For transport, the nose and tail arms of a folding drone are tied up with a 25 mm strap, and each arm needs an anchor for it that can take 100 N on a bumpy road. The anchor holds onto a tube 38.1 mm across that must not be drilled; counted inboard from the motor's axis, the motor's housing ends at 74 mm and a sliding sleeve needs the tube from 310 mm on. It stays outdoors in spray and sun, and 40,000 a year are wanted.

Since the tube can't be drilled, the anchor is a slit collar that a single M4 bolt pinches tight. It is 24 mm long with a 3.2 mm wall, and the 2 mm slit gives the bolt something to close. Glass-filled nylon is strong enough for this and doesn't corrode in the spray.

Opposite the bolt hangs a ring, 36 mm outside and 28 mm inside, so a 25 mm strap passes flat. Its bar is 4 mm thick and 8 mm wide. At 100 N the ring bends with about 100 × 16 / π = 510 N mm, which is 24 MPa.

Collar and ring share one middle plane across the tube. The mould parts there and opens along the tube, and only the bolt's hole needs a slide.

The model, in CadQuery:

```python
"""Strap loop. For transport, a strap (an accessory) ties the folded blades and arm to this loop."""

import math
import cadquery as cq

ARM_D = 38.1
DRAFT = 1
FINE_DRAFT = 0.6
M4_CLEAR = 4.5
COLLAR_W, COLLAR_WALL, COLLAR_SLIT, EAR_Z, EARS_W = 24, 3.2, 2, 27, 10.4
LOOP_D, LOOP_AT = 36, 35


def tan(angle):
    return math.tan(math.radians(angle))


def turned(profile, z=0):
    """Revolves a profile of (x, radius) about a line along x at height z."""
    return (
        cq.Workplane("XY", origin=(0, 0, z))
        .polyline(profile)
        .close()
        .revolve(360, (0, 0, 0), (1, 0, 0))
    )


def arm_collar(extra):
    """A slit collar round the arm tube (along x), with a pinch bolt above it and something hanging below."""
    r, lean = ARM_D / 2 + COLLAR_WALL, COLLAR_W / 2 * tan(DRAFT)
    end, widening = COLLAR_W / 2, COLLAR_W / 2 * tan(FINE_DRAFT)

    collar = turned([(-end, 0), (-end, r - lean), (0, r), (end, r - lean), (end, 0)])
    ears = (
        cq.Workplane("YZ")
        .center(0, EAR_Z - 1)
        .rect(EARS_W, 14)
        .extrude(7, both=True, taper=FINE_DRAFT)
    )

    # The bore and the slit both widen from the middle toward the ends
    bore_r = ARM_D / 2
    bore = turned([(-end, 0), (-end, bore_r + widening), (0, bore_r), (end, bore_r + widening), (end, 0)])
    s = COLLAR_SLIT / 2
    slit = (
        cq.Workplane("XY", origin=(0, 0, EAR_Z - 12))
        .polyline([
            (-end, -s - widening), (0, -s), (end, -s - widening),
            (end, s + widening), (0, s), (-end, s + widening),
        ])
        .close()
        .extrude(24)
    )
    bolt_hole = (
        cq.Workplane("XZ")
        .center(0, EAR_Z)
        .circle(M4_CLEAR / 2)
        .extrude(EARS_W / 2, both=True)
    )
    return collar.union(ears).union(extra).cut(bore).cut(slit).cut(bolt_hole)


r = LOOP_D / 2
loop = turned([(-4, r - 3.9), (-4, r - 0.1), (0, r), (4, r - 0.1), (4, r - 3.9), (0, r - 4)], -LOOP_AT)

result = arm_collar(loop)
```
